- Joins a robot's shoulder block to the upper arm, which turns ±90° beneath it.
- Datum: the twist axis at the block's flat underside; y points backward.
- The block has M3 threads at x = ±22.5, y = −7.5 and 21.
- A fixed 22 mm motor hub ends 9.5 mm below the datum. On a 15 mm circle it has two 3 mm dowels, front and back, and four M3 threads at 45° to them.
- The arm's hollow neck, bore 25 mm, turns round the hub in two ball bearings, 30 × 37 × 4, at 5–9 and 15–19 mm below the datum. The lower one must come out again.
- The arm's body turns 24 mm below the datum. The end of its angle sensor's shaft, 21 mm off the axis, stands 0.6 mm out of it.
- Loads: 330 N on each bearing in opposite directions; 2 N m peak torque from the hub.
- Indoors. Make 20 a year.

This is a PETG slab, 62 × 58 × 19 mm, which stays 5 mm clear of the arm's turning body and 4.4 mm clear of its sensor's shaft. It is printed on its top.

Both bearings share one seat, bored after printing to 36.97 mm and 14 mm deep. One cut keeps them in line. The thinnest plastic beside them is 2 mm, at the counterbores of the two front screws and behind the 7 mm mouth of the hole in the front. The seat ends in a ceiling, relieved over the upper bearing's inner ring so that this can turn.

A 22 mm pillar hangs from the ceiling to meet the hub inside the neck. It takes the two dowels in pressed holes and the four screws in close 3.1 mm holes, so all six share the torque, with 7 mm of plastic under the heads. A print does not hold such fits, so these holes are drilled through a jig, and the dowels' are reamed to 2.97 mm. A 7 mm hole through the pillar passes a drift to the motor's shaft.

The block's screws are sunk to leave 8 mm under their heads. A hole in the front, 7 mm wide and 4.5 mm through its last 2 mm, opens between the bearings, so that the lower one can be levered out.

CAD program (OpenSCAD, mm):

```openscad
// Twist mount. The slab under the block, its top on z = 0. Its bearings take the arm's bending off the twist motor's shaft.

$fn = 96;
eps = 0.01;

PLAY = 0.3;  // on the diameter, where a print takes a bought part
SEAT_TIGHT = 0.03;  // on the diameter, where a bearing or dowel is pressed
M3_CLEAR = 3.4;
M4_CLEAR = 4.5;
HEAD_ROOM = 6.4;  // counterbore of an M3 pan head
M3_CLOSE = 3.1;
SHAFT_D = 6;
HUB_D = 22;
HUB_L = 17;
HUB_RING = 15;
HUB_Z = 10.5;  // foot of the hub above the motor's gearbox face
HUB_GRIP = 7;  // plastic under its screws' heads
DOWEL_D = 3;
HUB_DOWELS = [[0, -HUB_RING / 2], [0, HUB_RING / 2]];
HUB_HOLES = [for (a = [45, 135, 225, 315]) HUB_RING / 2 * [cos(a), sin(a)]];
BLOCK_DROP = 48;
MOUNT_W = 62;
MOUNT_Y = [-30, 28];
MOUNT_H = 19;
MOUNT_GRIP = 8;
MOUNT_SCREWS = [for (x = [-22.5, 22.5], y = [-7.5, 21]) [x, y]];
MOUNT_FILLET = 6;
MOUNT_CHAMFER = 3.5;
TWIST_DROP = 85;  // gearbox face below the shoulder
MOUNT_TOP = TWIST_DROP - BLOCK_DROP;
// two of size 6706 between the arm's neck and the slab; their undersides above the gearbox face
TWIST_BEARING = [30, 37, 4];
TWIST_BEARING_Z = [MOUNT_TOP - MOUNT_H, 28];

outside = TWIST_BEARING[1];
width = TWIST_BEARING[2];
hub_top = HUB_Z + HUB_L - MOUNT_TOP;
shoulder = TWIST_BEARING_Z[1] + width - MOUNT_TOP;
lever_z = (TWIST_BEARING_Z[0] + TWIST_BEARING_Z[1] + width) / 2 - MOUNT_TOP;

// The diameter at which the face of a bearing's outer ring ends.
function land(bearing) = bearing[1] - (bearing[1] - bearing[0]) / 3;

// A hole up from its mouth, with a lead-in.
module bore(d, depth, lead = 0) {
    translate([0, 0, -eps]) cylinder(d = d, h = depth + eps);
    if (lead > 0)
        translate([0, 0, -eps])
            cylinder(r1 = d / 2 + lead + eps, r2 = d / 2, h = lead + eps);
}

// Where a link takes a hub: two pressed dowels clock it, and four screws in close holes share the torque with them.
module hub_holes(depth) {
    for (spot = HUB_HOLES)
        translate(spot) bore(M3_CLOSE, depth);
    for (spot = HUB_DOWELS)
        translate(spot) bore(DOWEL_D - SEAT_TIGHT, depth, 0.3);
}

module slab() {
    translate([0, MOUNT_Y[1], 0])
        rotate([90, 0, 0])
            linear_extrude(MOUNT_Y[1] - MOUNT_Y[0])
                hull() {
                    for (side = [-1, 1])
                        translate([side * (MOUNT_W / 2 - MOUNT_FILLET), MOUNT_FILLET - MOUNT_H])
                            circle(MOUNT_FILLET);
                    polygon([
                        [-MOUNT_W / 2, -MOUNT_CHAMFER],
                        [MOUNT_W / 2, -MOUNT_CHAMFER],
                        [MOUNT_W / 2 - MOUNT_CHAMFER, 0],
                        [-MOUNT_W / 2 + MOUNT_CHAMFER, 0]
                    ]);
                }
}

difference() {
    union() {
        difference() {
            slab();
            translate([0, 0, -MOUNT_H])
                bore(outside - SEAT_TIGHT, MOUNT_H + shoulder, 0.3);
            translate([0, 0, shoulder])
                bore(land(TWIST_BEARING) + PLAY, 0.6);
        }
        translate([0, 0, hub_top]) cylinder(d = HUB_D, h = -hub_top);
    }

    translate([0, 0, hub_top]) {
        bore(SHAFT_D + 1, -hub_top + eps);  // passes a drift to the shaft's end
        hub_holes(-hub_top + eps);
    }
    for (spot = HUB_HOLES)
        translate([spot[0], spot[1], hub_top + HUB_GRIP])
            cylinder(d = HEAD_ROOM, h = MOUNT_H);

    for (spot = MOUNT_SCREWS)
        translate(spot) {
            translate([0, 0, -MOUNT_H]) bore(M3_CLEAR, MOUNT_H + eps);
            translate([0, 0, -MOUNT_GRIP - MOUNT_H]) cylinder(d = HEAD_ROOM, h = MOUNT_H);
        }

    // opens between the bearings, to lever the lower one out
    for (hole = [[M4_CLEAR, 0], [7, -outside / 2 - 2]])
        translate([0, hole[1], lever_z])
            rotate([90, 0, 0])
                cylinder(d = hole[0], h = MOUNT_W);
}
```
